- Last wheel of a small toy's gear train; it turns the shaft that drives the legs.
- Ratio wanted in this stage: 4.4 to 1.
- Driving pinion: 10 teeth, module 0.4, 20°, profile shift +0.35, on an axis 10.8 mm away. Measured along the shaft from the body's seam, its teeth run from 3.8 to 7.0 mm.
- Shaft: Ø2.0 steel, with a Ø3.0 collar from 4.6 to 5.2 mm and a knurl beyond it. The gear must not slip on it.
- Neighbours along the shaft: another wheel's face at 3.8 mm sweeps past the web; a loose pinion ends at 4.5 mm by the axis; the bearing boss starts at 7.8 mm.
- Torque 8.8 mN m at stall, 31 rpm, no grease.
- 200,000 a year.

A ratio of 4.4 on a 10-tooth pinion means 44 teeth. The 10.8 mm centres are exactly 0.4 x 54 / 2, so the pinion's +0.35 shift is balanced by -0.35 here. The backlash, 0.08 mm, also comes off this wheel's teeth.

At stall the teeth carry 8.8 mN m / 8.8 mm = 1 N, so a 1.2 mm face is ample. Acetal runs dry against the pinion, and moulding gives the teeth at no extra step.

To hold the torque the gear is pressed on the knurl: the bore is 1.97 mm on a 2.0 mm shaft. A Ø4.6 hub brings the length to 3.0 mm and stops 0.1 mm short of the boss. The collar sinks 0.5 mm into a recess, which fixes the gear's place along the shaft.

The gate sits on the web, 4.2 mm from the axis, in a well 0.3 mm deep. Its stub stays clear of the wheel that sweeps past, and the hub's end stays clean.

The model, in CadQuery:

```python
"""Output gear. Z runs along the shaft, away from the body's seam; z = 0 is the face toward the seam, 4.7 mm from it."""

import math
import cadquery as cq

DRAFT = 1.0
PLAY = 0.2  # running fits
MODULE, PRESSURE_ANGLE, BACKLASH, SHIFT = 0.4, 20, 0.08, 0.35
ADDENDUM = 1.0
DEDENDUM = 1.25
WHEEL_TEETH = 44
GEAR_FACE = 1.2
SHAFT_COLLAR_D = 3.0
SHAFT_COLLAR_T = 0.6
HUB_BORE = 1.97
HUB_D = 4.0
OUTPUT_HUB_L = 3.0
BORE_LEAD = 0.2  # chamfer at the mouth of a gear's bore
WEB_GATE_AT, GATE_WELL_D, GATE_WELL_DEPTH = (4.2, 0), 2.0, 0.3  # gears are gated on the web, off the hub's thrust faces


def slope(degrees):
    return math.tan(math.radians(degrees))


def polar(r, degrees):
    return (r * math.cos(math.radians(degrees)), r * math.sin(math.radians(degrees)))


def gear_face(teeth, shift, addendum):
    """An involute gear with a tooth on +X. The backlash comes off the wheels, which have the negative shift."""
    pitch, angle = MODULE * teeth / 2, math.radians(PRESSURE_ANGLE)
    base, tip, root = pitch * math.cos(angle), pitch + MODULE * (addendum + shift), pitch + MODULE * (shift - DEDENDUM)
    thick = MODULE * (math.pi / 2 + 2 * shift * math.tan(angle)) - (BACKLASH if shift < 0 else 0)

    def half_angle(r):
        roll = math.acos(min(base / r, 1))
        return math.degrees(thick / (2 * pitch) + math.tan(angle) - angle - math.tan(roll) + roll)

    start = max(base, root)
    middle = (start + tip) / 2
    gear = cq.Workplane("XY")
    for k in range(teeth):
        mid = 360 * k / teeth
        foot = polar(root, mid - half_angle(start))
        gear = gear.lineTo(*foot) if k else gear.moveTo(*foot)
        if start > root:
            gear = gear.lineTo(*polar(start, mid - half_angle(start)))
        gear = (
            gear.threePointArc(polar(middle, mid - half_angle(middle)), polar(tip, mid - half_angle(tip)))
            .lineTo(*polar(tip, mid + half_angle(tip)))
            .threePointArc(polar(middle, mid + half_angle(middle)), polar(start, mid + half_angle(start)))
        )
        if start > root:
            gear = gear.lineTo(*polar(root, mid + half_angle(start)))
    return gear.close()


COLLAR_SINK = SHAFT_COLLAR_T - 0.1  # the shaft's collar lies this deep in the output gear

hub_r = (HUB_D + 0.6) / 2
hub = (
    cq.Workplane("XZ")
    .polyline([
        (0, GEAR_FACE),
        (hub_r + (OUTPUT_HUB_L - GEAR_FACE) * slope(DRAFT), GEAR_FACE),
        (hub_r, OUTPUT_HUB_L),
        (0, OUTPUT_HUB_L),
    ])
    .close()
    .revolve(360, (0, 0), (0, 1))
)

# the collar's recess and the bore with its chamfered mouth
collar_r = (SHAFT_COLLAR_D + PLAY) / 2
bore = (
    cq.Workplane("XZ")
    .polyline([
        (0, 0),
        (collar_r, 0),
        (collar_r, COLLAR_SINK),
        (HUB_BORE / 2 + BORE_LEAD, COLLAR_SINK),
        (HUB_BORE / 2, COLLAR_SINK + BORE_LEAD),
        (HUB_BORE / 2, OUTPUT_HUB_L),
        (0, OUTPUT_HUB_L),
    ])
    .close()
    .revolve(360, (0, 0), (0, 1))
)

# the gate's stub lies in a well, clear of the wheel that sweeps past the web
well = (
    cq.Workplane("XZ")
    .polyline([
        (0, 0),
        (GATE_WELL_D / 2 + GATE_WELL_DEPTH * slope(20), 0),
        (GATE_WELL_D / 2, GATE_WELL_DEPTH),
        (0, GATE_WELL_DEPTH),
    ])
    .close()
    .revolve(360, (0, 0), (0, 1))
    .translate((*WEB_GATE_AT, 0))
)

result = gear_face(WHEEL_TEETH, -SHIFT, ADDENDUM).extrude(GEAR_FACE).union(hub).cut(bore).cut(well)
```
